- Closes the underside of an inspection drone against rain and carries its cooling fan; 60 a year.
- Datum: centreline x = 0, y = 0 midway between the rotors, nose toward −y, z up from the ground; mm.
- Upper shell: meets at z = 292, with M3 screws at (±40, −127), (±66, −50), (±14, 165).
- Metal frame: underside at z = 277.5.
- Four arm necks, 27 across, at z = 292, aimed at the motors at (±328, ±328), 38° from x in front and 42° behind. Sleeves on the arms, 33 square with 4 mm corners, meet the shell's stubs 308 from the motors.
- Two leg sockets, 47 long about y = 6, seated on the frame from x = ±43.3 to ±70 and leaving outward, where their top lies at z = 274. Landing load must bypass the shell.
- Gimbal, 1 kg: M3 screws pass up to the frame at (±36, −73), (±36, 59); harness grommet needs a 12 hole at (0, −7).
- Fan: 40 square, 10 high, centred at (0, 128), holes on a 32 square, blowing down.
- Nose trim: M2.5 screws at (±10, −114); air slots in its chin, within x = ±15.8 and up to z = 272.

The shell keeps out weather and carries little, so its walls are 2 mm. ASA stands sunlight, and printing needs no mould at 60 a year. It prints on its flat belly.

The gimbal's screws would crush a hollow shell. Solid posts, 9 mm across, fill the space between belly and frame and pass the clamping force. The leg openings clear the sockets by 0.3 mm at the sides and let them reach the frame, which is to take the landing load. Outside x = ±70.3 the openings have a roof. Flush with the sockets' top at z = 274, it would hold them off the frame where the print sags, and take load itself; it therefore lies at z = 274.5, 0.5 mm above them.

Prints this long shrink unevenly. The M3 holes are therefore slots that point to the middle and reach 0.5% of their distance each way, 0.8 mm at the tail. Fully round bosses at (±40, −127) would clear the arm necks by only 0.17 mm, and the same 0.5% can bring them 0.38 mm closer. They are therefore hollowed on the necks' side to leave 0.7 mm, of which shrinkage leaves at least 0.32 mm. The upper shell's bosses above them stand as close to the necks; its designer is asked to cut them back to the same 0.7 mm.

A lip along each flank rises 3 mm inside the upper shell, with 0.2 mm of play, and aligns the seam. The fan stands on a seat 7 mm above the belly's outer face, over slots 3.4 mm wide. Air enters through an opening behind the chin.

The model, in build123d:

```python
"""Lower hull."""

import functools
import math
from build123d import *

MOTOR_XY = 328  # the four rotors stand on a square
ARM_Z = 292  # arm axes, and the seam between the hulls
SWEEP = {-1: 38, 1: 42}  # front and rear arms, from the x axis
CORNERS = [(-1, -1), (1, -1), (1, 1), (-1, 1)]  # front right, front left, rear left, rear right
M3_CLEAR = 3.4
SHELL_SCATTER = 0.005  # of its distance from the middle: so far a shell's hole is slotted each way, as the shells shrink unequally
WALL = 2
NOSE_Y, TAIL_Y, SIDE_X = -142, 176, 75
PLAN = [(38, NOSE_Y), (SIDE_X, -92), (SIDE_X, 92), (26, TAIL_Y)]  # left half
PLAN_R = 4
BELLY_Z, BELLY_INSET = 259, 16
STUB, STUB_R = 33, 4  # section of the waist, its stubs and the sleeves
WAIST_LOW, WAIST_TOP = ARM_Z - STUB / 2, ARM_Z + STUB / 2
BLENDS = [38, 20, 45, 12]  # waist radii: nose to stub, stub to flank, flank to rear stub, rear stub to tail
RAMP_END = 352
RAMP = [(-1.2, 319, 9.5), (1, 330, 12.8), (4, 337, 15.5), (9, 341.5, 17.3), (18, 345.3, 18.5)]  # front stub into the shoulder: rise, start along the arm, half width
FLANK_X, FLANK_FRONT, FLANK_LOW, FLANK_TOP = 67, -90, 316, 381  # sunk panel
COVER_Z = 412
SEAM = 0.4  # chamfer at each seam
HULL_SCREWS = [(s * x, y) for x, y in ((40, -127), (66, -50), (14, 165)) for s in (-1, 1)]
HULL_SEAT_Z = 284.5
STRIP_SCREWS = [(-10, -114), (10, -114)]
FAN_Y = 128
FAN_Z = 266
FAN_S = 40
FAN_P = 32
FAN_BORE = 37.4
FAN_SCREWS = [(x * FAN_P / 2, FAN_Y + y * FAN_P / 2) for x, y in CORNERS]
LOUVRE_W, LOUVRE_PITCH = 3.4, 5  # under the fan
PLATE_T = 2
FRAME_GAP = 25
FRAME_LOW = ARM_Z - FRAME_GAP / 2
FRAME_UNDER = FRAME_LOW - PLATE_T
ROOT_AT = 308  # seam of stub and sleeve, from the motor along the arm
NECK_D = 27
SKID_Y = 6
SOCKET_W = 47
SOCKET_X = (43.3, 70)
SOCKET_TOP = 274
PAN_Y = -7
DAMPER_POSTS = [(36 * x, PAN_Y + 66 * y) for x, y in CORNERS]
HARNESS_HOLE = 12
UP = (Align.CENTER, Align.CENTER, Align.MIN)
CUT = Mode.SUBTRACT


def on_arm(corner, along, across=0):
    """A point in plan: along the arm from its motor, and across it toward the flank."""
    (sx, sy), a = corner, math.radians(SWEEP[corner[1]])
    return (sx * (MOTOR_XY - along * math.cos(a) + across * math.sin(a)), sy * (MOTOR_XY - along * math.sin(a) - across * math.cos(a)))


def arm_place(corner):
    (x0, y0), (x1, y1) = on_arm(corner, 0), on_arm(corner, 1)
    return Location((x0, y0, ARM_Z), (0, 0, math.degrees(math.atan2(y1 - y0, x1 - x0))))


def post(d, z0, z1, spots=((0, 0),), mode=Mode.ADD):
    with Locations(*[(x, y, min(z0, z1)) for x, y in spots]):
        Cylinder(d / 2, abs(z1 - z0), align=UP, mode=mode)


def bore(d, z0, z1, spots=((0, 0),)):
    post(d, z0, z1, spots, CUT)


def radial_slots(d, z0, z1, spots, mode=CUT):
    """Slots that point to the middle of the fuselage, and grow with their distance from it."""
    with BuildSketch(level(min(z0, z1))) as slots:
        for x, y in spots:
            SlotCenterPoint((x, y), (x * (1 + SHELL_SCATTER), y * (1 + SHELL_SCATTER)), d)
    extrude(slots.sketch, abs(z1 - z0), mode=mode)


def peg(d, starts, way, length, mode=Mode.ADD):
    with Locations(*[Plane(origin=s, z_dir=way).location for s in starts]):
        Cylinder(d / 2, length, align=UP, mode=mode)


def block(xs, ys, zs, mode=Mode.ADD):
    with Locations((min(xs), min(ys), min(zs))):
        Box(*(abs(b - a) for a, b in (xs, ys, zs)), align=Align.MIN, mode=mode)


def outline(points, plane=Plane.XY):
    """A face through points (x, y), or (x, y, radius) where the corner is rounded."""
    with BuildSketch(plane) as sketch:
        corners = [p[:2] for p in points]
        turn = sum(a[0] * b[1] - a[1] * b[0] for a, b in zip(corners, corners[1:] + corners[:1]))
        Polygon(*(corners if turn > 0 else corners[::-1]), align=None)
        for x, y, *r in points:
            if r and r[0]:
                fillet(sketch.vertices().sort_by_distance((x, y, 0))[0], r[0])
    return sketch.sketch


def both_sides(half):
    return [*half, *[(-p[0], *p[1:]) for p in reversed(half)]]


def level(z):
    return Plane.XY.offset(z)


def across(y):
    """The plane of x and z at y; its normal points to the nose."""
    return Plane.XZ.offset(-y)


def inset_by(points, by):
    """The corners of an anticlockwise polygon whose sides have moved inward."""
    out = []
    for a, b, c in zip(points[-1:] + points[:-1], points, points[1:] + points[:1]):
        m, n = (Vector(p[1] - q[1], q[0] - p[0]).normalized() for p, q in ((a, b), (b, c)))
        shift = (m + n) * (by / (1 + m.dot(n)))
        out.append((b[0] + shift.X, b[1] + shift.Y))
    return out


def plan(z, inset=0):
    return outline([(*p, PLAN_R) for p in inset_by(both_sides(PLAN), inset)], level(z))


def waist_plan(z, wall):
    """The band round the fuselage with its four stubs."""
    def meet(corner, side, a, b):
        p, q = Vector(on_arm(corner, ROOT_AT, side)), Vector(on_arm(corner, ROOT_AT + 1, side))
        normal = Vector(b[1] - a[1], a[0] - b[0])
        return tuple(p + (q - p) * ((Vector(a) - p).dot(normal) / (q - p).dot(normal)))[:2]
    front, rear, h, core = CORNERS[1], CORNERS[2], STUB / 2, inset_by(both_sides(PLAN), 0.2)  # the blends run out just inside the fuselage
    half = [meet(front, -h, core[-1], core[0]), on_arm(front, ROOT_AT, -h), on_arm(front, ROOT_AT, h), meet(front, h, *core[1:3]),
            meet(rear, h, *core[1:3]), on_arm(rear, ROOT_AT, h), on_arm(rear, ROOT_AT, -h), meet(rear, -h, *core[2:4]), core[3]]
    radii = [BLENDS[0] + wall, 0, 0, BLENDS[1] + wall, BLENDS[2] + wall, 0, 0, BLENDS[3] + wall, PLAN_R + 2]
    return outline([(*p, r) for p, r in zip(inset_by(both_sides(half), wall), radii + radii[::-1])], level(z))


def ramp_section(rise, start, half):
    wide = half + (RAMP_END - start) / 2
    return outline([(start, -half, 5), (RAMP_END, -wide), (RAMP_END, wide), (start, half, 5)], level(STUB / 2 + rise))


@functools.cache
def hull_body(wall=0):
    """The fuselage up to the cover; with a wall, the room inside it."""
    lean = wall * (math.sqrt(2) - 1)
    with BuildPart() as waist:
        extrude(waist_plan(WAIST_LOW + wall, wall), STUB - 2 * wall)
        if not wall:
            ends = [Vector(*on_arm(c, ROOT_AT), z) for c in CORNERS for z in (WAIST_LOW, WAIST_TOP)]
            fillet([e for e in waist.edges() if abs(e.center().Z - ARM_Z) > 1 and min((e.center() - p).length for p in ends) > 1], STUB_R)
    with BuildPart() as hull:
        loft([plan(BELLY_Z + wall, BELLY_INSET + lean), plan(WAIST_LOW + lean, wall), plan(COVER_Z + wall, wall)], ruled=True)
        x, out = FLANK_X - wall, SIDE_X + 1
        ledge = (SIDE_X - STUB_R - wall, WAIST_TOP - 1 - lean)
        flank = [(out, ledge[1] - out + ledge[0]), ledge, (x, FLANK_LOW - lean, 5),
                 (x, FLANK_TOP + lean, 3), (out, FLANK_TOP + lean + out - x)]
        for s in (-1, 1):
            extrude(outline([(s * p[0], *p[1:]) for p in flank], across(FLANK_FRONT - wall)), TAIL_Y - FLANK_FRONT, dir=(0, 1, 0), mode=CUT)
        add(waist.part)
        if not wall:
            for corner in CORNERS[:2]:
                loft([arm_place(corner) * ramp_section(*section) for section in RAMP])
    return hull.part


def slice_of(body, z0, z1):
    """The part of a body between two heights, with the edge of each seam broken."""
    with BuildPart() as part:
        add(body)
        block((-2 * SIDE_X, 2 * SIDE_X), (-2 * TAIL_Y, 2 * TAIL_Y), (z0, z1), Mode.INTERSECT)
        for z in {z0, z1} & {ARM_Z, COVER_Z}:
            chamfer(part.edges().filter_by(lambda e: abs((e @ 0).Z - z) + abs((e @ 1).Z - z) < 1e-4), SEAM)
    return part.part


def lengthwise(shell):
    """A shell with its nose toward +x, as it lies on the printer's bed."""
    with BuildPart() as part:
        add(shell, rotation=(0, 0, 90))
    return part.part


def neck_holes():
    for corner in CORNERS:
        start = Vector(*on_arm(corner, ROOT_AT - 1), ARM_Z)
        peg(NECK_D + 0.6, [start], Vector(*on_arm(corner, ROOT_AT), ARM_Z) - start, 8, CUT)


def screw_lobes(z0, z1):
    """Bosses for the screws between the hulls, each tied to the nearest wall."""
    with BuildPart() as lobes:
        post(10.5, z0, z1, HULL_SCREWS)
        for (x, y), way in zip(HULL_SCREWS, [(0, -1), (0, -1), (-1, 0), (1, 0), (0, 1), (0, 1)]):
            reach = [NOSE_Y + 1 - y, 0, TAIL_Y - 1 - y][way[1] + 1]
            block(*(((x, way[0] * (SIDE_X - 1)), (y - 1.5, y + 1.5)) if way[0] else ((x - 1.5, x + 1.5), (y, y + reach))), (z0, z1))
    return lobes.part


skin = slice_of(hull_body(), BELLY_Z - 1, ARM_Z)
with BuildPart() as room:
    add(hull_body(WALL))
    add(screw_lobes(BELLY_Z, ARM_Z + 1), mode=CUT)
    bore(9, BELLY_Z, FRAME_UNDER, DAMPER_POSTS)  # posts that carry the gimbal's screws to the frame
    bore(8, BELLY_Z, BELLY_Z + 7, STRIP_SCREWS)
    block((-FAN_S / 2 - 0.5, FAN_S / 2 + 0.5), (FAN_Y - FAN_S / 2 - 0.5, FAN_Y + FAN_S / 2 + 0.5), (BELLY_Z, FAN_Z), CUT)  # the fan's seat
    post(FAN_BORE, BELLY_Z + WALL, FAN_Z, [(0, FAN_Y)])
    for s in (-1, 1):  # walls round the leg sockets
        block((s * (SOCKET_X[0] - 2.3), s * SIDE_X), (SKID_Y - SOCKET_W / 2 - 2.3, SKID_Y + SOCKET_W / 2 + 2.3), (BELLY_Z, FRAME_UNDER), CUT)
with BuildSketch(level(BELLY_Z)) as louvre, Locations((0, FAN_Y)):
    with GridLocations(LOUVRE_PITCH, 1, 7, 1):
        Rectangle(LOUVRE_W, FAN_S)
    Circle(FAN_BORE / 2 - 0.5, mode=Mode.INTERSECT)
with BuildPart() as hull:
    add(skin)
    add(room.part, mode=CUT)
    for s in (-1, 1):
        x = SIDE_X - WALL
        lip = [(x + 0.5, ARM_Z - 5), (x + 0.5, ARM_Z), (x - 0.2, ARM_Z), (x - 0.2, ARM_Z + 2), (x - 0.7, ARM_Z + 3), (x - 1.7, ARM_Z + 3), (x - 1.7, ARM_Z - 2)]
        extrude(outline([(s * u, v) for u, v in lip], across(-42)), 95, dir=(0, 1, 0))  # locates the upper hull
        for outer, top in ((SIDE_X + 1, SOCKET_TOP + 0.5), (SOCKET_X[1] + 0.3, FRAME_UNDER)):  # the socket bears on the frame itself, clear of the roof outside it
            block((s * (SOCKET_X[0] - 0.3), s * outer), (SKID_Y - SOCKET_W / 2 - 0.3, SKID_Y + SOCKET_W / 2 + 0.3), (BELLY_Z - 1, top), CUT)
    neck_holes()
    for corner in CORNERS[:2]:  # hollows the front bosses, as shrinkage brings them closer to the necks
        start = Vector(*on_arm(corner, ROOT_AT + 30), ARM_Z)
        peg(NECK_D + 1.4, [start], Vector(*on_arm(corner, ROOT_AT + 31), ARM_Z) - start, 25, CUT)
    radial_slots(M3_CLEAR, BELLY_Z, ARM_Z, HULL_SCREWS + DAMPER_POSTS)
    radial_slots(6.2, BELLY_Z, HULL_SEAT_Z, HULL_SCREWS)
    extrude(louvre.sketch, WALL, mode=CUT)
    bore(3.5, BELLY_Z + WALL, FAN_Z, FAN_SCREWS)
    bore(3.5, BELLY_Z, BELLY_Z + 5.5, STRIP_SCREWS)
    bore(HARNESS_HOLE, BELLY_Z, BELLY_Z + WALL, [(0, PAN_Y)])
    block((-16.5, 16.5), (NOSE_Y - 1, NOSE_Y + BELLY_INSET - 1), (BELLY_Z + 2, WAIST_LOW - 2), CUT)  # air inlet behind the chin vents

result = lengthwise(hull.part)
```
